A hand lever takes out a machine's clutch by pulling a cable, and must stay up by itself until it is pushed down. This is the pivot end of that lever, turning on a fixed 24.9 mm journal, the datum. The 18 mm handle rod lies level with the journal and begins 55 mm to its left; it swings up by 70 degrees. The cable comes up from a guide 56 mm straight below the journal. Its eye turns on a 16 mm sleeve, which an M10 bolt clamps against the lever's outer face. The cable runs 7 mm outside that face, must be drawn at least 8.4 mm, and pulls with up to 2.1 kN. A fixed round stop of 20 mm diameter, centred 21 mm left and 30 mm below, must end the swing both ways. The hand's moment is up to 25 N·m. Outdoor use; 600 a year.

To stay up, the lever must carry the cable past the line through guide and journal. I put the M10 hole 25 mm from the pivot, 30 degrees above the handle's line. After 70 degrees it stands 10 degrees past the top, so the cable itself holds the lever on its stop. The cable has then been drawn 8.9 mm.

One straight edge, 20 mm below the pivot, serves both ends of the swing: it rests on the stop at one place with the lever down and at another with it up. The plate runs 29 mm to the right of the pivot, 8 mm past the second contact.

All this fits a flat piece of S355, 84 x 45.5 x 10 mm, laser-cut, with the 25 mm hole reamed and the other tapped. At 2.1 kN the pivot bears about 8 MPa on average. But the cable pulls 12 mm beside the plate's middle and tips it on the journal, which brings the hole's outer edge to about 69 MPa. That is far below the steel's yield, but the journal must be greased. At least 7.5 mm of steel is left beside the pivot hole. The rod is welded to the left edge.

The model, in build123d:

```python
"""Hand foot. Its lower edge meets the one stop at both ends of its swing."""

import math
from build123d import *

CUT = Mode.SUBTRACT


def polar(radius, angle, centre=(0, 0)):
    return centre[0] + radius * math.cos(math.radians(angle)), centre[1] + radius * math.sin(math.radians(angle))


FOOT = 10
HAND_ARM = 25
HAND_SWING = 70
HAND_OVER = 10
HAND_JOURNAL = 25
HAND_EDGE = 20
HAND_STOP = 20
HAND_ROD = (-55, -340)


def raised(axis, start, end, draw, mode=Mode.ADD, taper=0):
    """Extrudes the sketch draw from start to end along an axis. Sketches are (y, z) for x, (x, z) for y and (x, y) for z."""
    plane = {"x": Plane.YZ.offset(start), "y": Plane.XZ.offset(-start), "z": Plane.XY.offset(start)}[axis]
    with BuildSketch(plane) as sketch:
        add(draw)
    extrude(sketch.sketch, (start - end) if axis == "y" else (end - start), mode=mode, taper=taper)


def outline(*corners):
    """A polygon; a corner's third number is its radius."""
    with BuildSketch(mode=Mode.PRIVATE) as sketch:
        points = [corner[:2] for corner in corners]
        clockwise = sum(a[0] * b[1] - a[1] * b[0] for a, b in zip(points, points[1:] + points[:1])) < 0
        Polygon(*points[::-1 if clockwise else 1], align=None)
        for u, v, *radius in corners:
            if radius and radius[0]:
                fillet(sketch.vertices().sort_by_distance((u, v, 0))[0], radius[0])
    return sketch.sketch


def oblong(us, vs, radius=0):
    return outline(*((u, v, radius) for u, v in ((us[0], vs[0]), (us[1], vs[0]), (us[1], vs[1]), (us[0], vs[1]))))


def discs(d, *centres):
    with BuildSketch(mode=Mode.PRIVATE) as sketch:
        with Locations(*(centres or [(0, 0)])):
            Circle(d / 2)
    return sketch.sketch


def block(xs, ys, zs, radius=0, mode=Mode.ADD):
    raised("z", *zs, oblong(xs, ys, radius), mode)


def holes(axis, start, end, d, *centres):
    raised(axis, start, end, discs(d, *centres), CUT)


HAND_PIN = polar(HAND_ARM, 90 + HAND_SWING - HAND_OVER)
HAND_STOP_AT = polar((HAND_EDGE + HAND_STOP / 2) / math.cos(math.radians(HAND_SWING / 2)), -90 - HAND_SWING / 2)

with BuildPart() as part:
    block((HAND_ROD[0], 8 - HAND_STOP_AT[0]), (-HAND_EDGE, HAND_PIN[1] + 13), (-FOOT / 2, FOOT / 2), 6)
    holes("z", -FOOT, FOOT, HAND_JOURNAL)
    holes("z", -FOOT, FOOT, 10, HAND_PIN)

result = part.part
```
